This is the upper floor of a small indoor robot rover, 200 a year, by which people also pick up its 1.7 kg; it covers a lower deck that runs from x = -48 to 202 mm and y = -76 to 76, with the arm's swivel axis as origin and x to the rear. It rests on six M3-tapped posts at x = -30, 68 and 166, y = ±70, and surrounds a turntable, 78 mm across and 4 mm thick, whose top must lie flush with it. Plugs on a board below, between x = 59.1 and 131.1 and y = -33.8 and 32.6, must pull out upward; a rocker switch with a 31 × 25 mm face lies sunk at (94, 53), on a bracket hung from M3 screws 21 mm to either side, and a cable tie 2.5 mm wide holds the arm's leads at (53, 0).

The deck carries no arm load, only the rover's weight when it is lifted, about 17 N over six posts. Black cast acrylic does for that, and a laser cuts the outline and every opening in one pass, without tooling. I take 4 mm sheet, the turntable's own thickness, so that the two tops are level.

The turntable's opening is 80 mm, which leaves a 1 mm gap all round and an 8 mm bridge at the front edge. The hatch measures 74 × 68 mm and just clears the outermost plugs. Its corners have a 4 mm radius, because acrylic cracks from sharp inside corners.

The switch drops into a 32 × 26 mm well, with 6 mm of sheet left between well and hatch. Two 3.4 mm holes, 8 mm apart, take the tie, on the 19 mm bridge between turntable and hatch. The post and bracket holes are 3.4 mm too.

The model, in build123d:

```python
"""Top deck."""

from build123d import *

DECK = 4
M3_CLEAR = 3.4
DECK_FRONT, DECK_L, DECK_CORNER = -48, 250, 2
DECK_W = 152
POST_FIRST, POST_PITCH, POST_Y = -30, 98, 70
POSTS = [(POST_FIRST + i * POST_PITCH, k * POST_Y) for i in range(3) for k in (-1, 1)]
HATCH_X, HATCH_L, HATCH_W, HATCH_R = 96, 74, 68, 4  # over the board's plugs and fuse
SWITCH_AT = (94, 53)
SWITCH_WELL = (32, 26)
SWITCH_SCREWS = [(-21, 0), (21, 0)]
DECK_TIE_SPAN = 8
HATCH_TIE = (53, 0)
TURNTABLE_D = 78
TURNTABLE_GAP = 1


def holes(places, diameter=M3_CLEAR):
    with BuildSketch(mode=Mode.PRIVATE) as sketch:
        with Locations(*places):
            Circle(diameter / 2)
    return sketch.sketch


def tie_holes(place, turn=0):
    with BuildSketch(mode=Mode.PRIVATE) as sketch:
        with Locations(Location(place, turn)):
            with GridLocations(1, DECK_TIE_SPAN, 1, 2):
                Circle(M3_CLEAR / 2)
    return sketch.sketch


def deck_outline():
    with BuildSketch(mode=Mode.PRIVATE) as sketch:
        with Locations((DECK_FRONT + DECK_L / 2, 0)):
            RectangleRounded(DECK_L, DECK_W, DECK_CORNER)
        add(holes(POSTS), mode=Mode.SUBTRACT)
    return sketch.sketch


with BuildPart() as deck:
    with BuildSketch():
        add(deck_outline())
        Circle(TURNTABLE_D / 2 + TURNTABLE_GAP, mode=Mode.SUBTRACT)  # the turntable lies flush
        with Locations((HATCH_X, 0)):
            RectangleRounded(HATCH_L, HATCH_W, HATCH_R, mode=Mode.SUBTRACT)
        with Locations(SWITCH_AT):
            RectangleRounded(*SWITCH_WELL, 1, mode=Mode.SUBTRACT)
            add(holes(SWITCH_SCREWS), mode=Mode.SUBTRACT)
        add(tie_holes(HATCH_TIE), mode=Mode.SUBTRACT)
    extrude(amount=DECK)

result = deck.part
```
